A clear window stands 44 mm in front of a metering head's plate, measured to its rear face, and is held at four corners. At each corner a flat bar, 12 mm wide and 8 thick, lies in between, from 18 to 26 mm in front of the plate, with a 5.5 mm hole. The plate has M5 threads 15 mm deep, and a thumb screw reaches 8 mm behind the window. Design one distance piece that fills both gaps, 320 a year. The cartridge's edge is 7 mm from the screw line. Rubber pads push the window outward with less than 100 N at each corner, and operators take it off at every cartridge change.

Both gaps are 18 mm, so the same piece can be used twice in a row if it has a stud at one end and a thread at the other. The M5 stud is 14 mm long. In the plate it finds 15 mm of thread; in front it passes the 8 mm bar and still grips 6 mm in the piece behind. The thread is 10 mm deep, enough for that stud and for the 8 mm of the thumb screw. When the window comes off, the bar stays clamped only if the studs are locked: the thumb screw turns out the same way as they do, and a round piece without flats is no more than hand tight. Both studs therefore go in with medium thread locker, and with its activator, since it cures slowly on anodised threads; the thumb screw stays dry.

At 12 mm the diameter equals the bar's width and leaves 1 mm to the cartridge. A hundred newtons are nothing for an M5 thread, so 6061 does. The piece is turned from drawn bar, stud included, with a relief at the shoulder so that it seats flat, and is anodised blue.

The model, in OpenSCAD:

```openscad
// Window spacer. Two in a row, with a tie bar between them, carry each corner of the window.

$fn = 96;
eps = 0.01;

PITCH = 0.8;  // M5
LEAD_IN = 0.5;
AXIS_Y = 22;
TIE_BAR = [12, 8];
SPACER_D = 12;
SPACER_L = AXIS_Y - TIE_BAR[1] / 2;
SPACER_STUD = 14;
SPACER_THREAD = 10;

// A hole down from z = 0.
module drill(d, depth) {
    translate([0, 0, -depth])
        cylinder(d = d, h = depth + eps);
}

// Blind thread, with the tap drill three pitches deeper.
module tap(d, depth) {
    drill(d, depth);
    drill(d - PITCH, depth + 3 * PITCH);
}

// An M5 stud below z = 0, with its relief, as the start of an outline.
function stud_m5(length) = [
    [0, -length], [1.9, -length], [2.5, 0.6 - length],
    [2.5, -2], [1.9, -2], [1.9, 0]
];

module spacer() {
    r = SPACER_D / 2;
    c = LEAD_IN;
    difference() {
        rotate_extrude()
            polygon(concat(
                stud_m5(SPACER_STUD),
                [[r, 0], [r, SPACER_L - c], [r - c, SPACER_L], [0, SPACER_L]]
            ));
        translate([0, 0, SPACER_L])
            tap(5, SPACER_THREAD);
    }
}

spacer();
```
